- The turning end plate of a drone's rotor motor, which also carries two folding blades. Half of them work upside down, with the bell open to the sky.
- Datum: the motor's mounting face, on the rotor's axis; heights go up from it.
- Bearings: two 6805 (25 x 37 x 7 mm), lower faces at 38 and 70.5 mm.
- Magnet ring: 105 mm inside, 110 outside, upper end at 56 mm. The windings reach 50.5 mm.
- Blades: pivots 43 mm either side of the axis, on M8 screws. Each pivot's sleeve stands from 64 to 79 mm, where a clamp plate lies on it. The blade's eye is 30 mm across.
- Loads: 12 N m, 15 peak; 184 N of lift; each blade pulls outward with 4.3 kN at 2,500 rpm.
- Spray falls on it, and rain must not stay in the bell.
- 160,000 a year.

Bearings, magnets and blades must share one axis, so a single piece carries all three. It is die-cast in A380 and turned where they sit.

Both bearings lie in one straight 37 mm bore above a lip, and a spacer between them sets their distance. The hub is 50 mm across. That leaves 3 mm to the blades' eyes.

A blade's 4.3 kN is shared between this plate and the clamp above. Here the M8 screw goes into a boss with 12.5 mm of thread, about one and a half diameters, which suits a cast alloy.

The plate reaches out to 132 mm, 11 mm beyond the magnet ring on each side, and flings spray clear of the motor. Radial ribs stiffen that thin rim from below. Four notches, 10 mm wide, cut through the spigot past the ring's end, to drain a bell that hangs open upward. They begin beside the hub, 23 mm from the axis, because upside down the plate's inner face is deepest there. Notches that began near the spigot, 46.5 mm from the axis, would start where the face is 1.3 mm shallower: with the axis upright, about 3 ml of rain would stay round the hub until the rotor turns. Their floor is level at 57.8 mm, 0.3 mm deeper than the face at the hub, and leaves 3 mm of plate or more inside the spigot. The coating is masked at the fits.

CAD program (CadQuery, mm):

```python
"""Bell plate."""

import math
import cadquery as cq

SIDES = (1, -1)
STOCK = 0.4
BEARING_D = 37
BEARING_Z = (38, 70.5)
BEARING_LIP = 33
BELL_D, BELL_SEAT, BELL_Z, PLATE_D = 110, 105, 56, 132
BELL_DRAINS, BELL_DRAIN_W = range(45, 360, 90), 10  # angles and width of the notches that drain a bell
BLADE_R = 43
BLADE_Z = 72
BLADE_T = 12
WASHER_T = 1
BLADE_BOLT = 8
BLADE_SPRING_H = 1
HUB_D = 50
HUB_TOP = 79

BLADE_SEAT, BOSS_FOOT = BLADE_Z - BLADE_T / 2 - WASHER_T - BLADE_SPRING_H, BELL_Z - 4.5


def at_z(z):
    return cq.Workplane("XY", origin=(0, 0, z))


def outline(corners):
    """A sketch through corners (u, v) or (u, v, radius)."""
    points = [c[:2] for c in corners]
    sketch = cq.Sketch().polygon(points + points[:1])
    for u, v, r in (c for c in corners if len(c) > 2):
        sketch = sketch.reset().vertices(cq.selectors.NearestToPointSelector((u, v, 0))).fillet(r)
    return sketch.reset()


def turn(corners, x=0):
    """Revolves a profile of (radius, height) corners about the vertical axis at x."""
    return cq.Workplane("XZ", origin=(x, 0, 0)).placeSketch(outline(corners)).revolve(360, (0, 0, 0), (0, 1, 0))


def oblong(length, width, r):
    return cq.Sketch().rect(length, width).vertices().fillet(r).reset()


def notches(inner, outer, width, z, height, draft, start, count):
    """Rounded radial blocks around the z axis, narrowing upward by the draft."""
    length, inset = outer - inner, height * math.tan(math.radians(draft))
    foot = oblong(length, width, 1.5)
    top = oblong(length - 2 * inset, width - 2 * inset, 1.5 - inset)
    block = at_z(z).placeSketch(foot, top.moved(cq.Location((0, 0, height)))).loft(ruled=True).val()
    return (
        cq.Workplane("XY")
        .polarArray((inner + outer) / 2, start, 360, count)
        .eachpoint(lambda loc: block.moved(loc))
    )


def slinger_gaps():
    """They leave radial ribs under the plate's rim."""
    return notches(BELL_D / 2 + 1, PLATE_D / 2 + 3, 12, BELL_Z - STOCK, 2.2, 3, 0, 24)


def bell_drains():
    """A lower motor's bell hangs open upward: it drains from the hub, where it is deepest, through the spigot and past the magnet ring's end"""
    return notches(23, BELL_D / 2 + 4, BELL_DRAIN_W, BELL_Z - 6, 8.2 - STOCK, 3, BELL_DRAINS[0], len(BELL_DRAINS))


def make_bell_plate():
    """The motor's end plate and slinger, with the bearings' housing and the propeller's hub."""
    seat, lip = BEARING_D / 2, BEARING_Z[0]
    bore = [(seat + 0.5, HUB_TOP), (seat, HUB_TOP - 0.5), (seat, lip), (BEARING_LIP / 2, lip), (BEARING_LIP / 2, lip - 2)]
    bell = turn([
        (21.5, lip - 2), (22.2, BELL_Z + 1.5, 1.5), (49.6, BELL_Z, 0.8), (50, BELL_Z - 5),
        (BELL_SEAT / 2, BELL_Z - 5), (BELL_SEAT / 2, BELL_Z), (PLATE_D / 2, BELL_Z),
        (PLATE_D / 2 - 0.2, BELL_Z + 4, 1), (HUB_D / 2, BELL_Z + 6, 1.5), (HUB_D / 2 - 0.4, HUB_TOP), *bore,
    ])
    for side in SIDES:
        bell = bell.union(turn([
            (0, BOSS_FOOT), (7.9, BOSS_FOOT), (8.1, BELL_Z + 2), (10.2, BELL_Z + 2), (10, BLADE_SEAT), (0, BLADE_SEAT),
        ], side * BLADE_R))
    bell = bell.cut(slinger_gaps()).cut(bell_drains())

    # Through holes; a tapped one stands at its major diameter.
    blade_bores = (
        at_z(BLADE_SEAT)
        .pushPoints([(side * BLADE_R, 0) for side in SIDES])
        .circle(BLADE_BOLT / 2)
        .extrude(BOSS_FOOT - BLADE_SEAT)
    )
    rim_bores = at_z(62).polarArray(58, 30, 360, 6).circle(2.5 / 2).extrude(-7)
    return bell.cut(blade_bores).cut(rim_bores)


result = make_bell_plate()
```
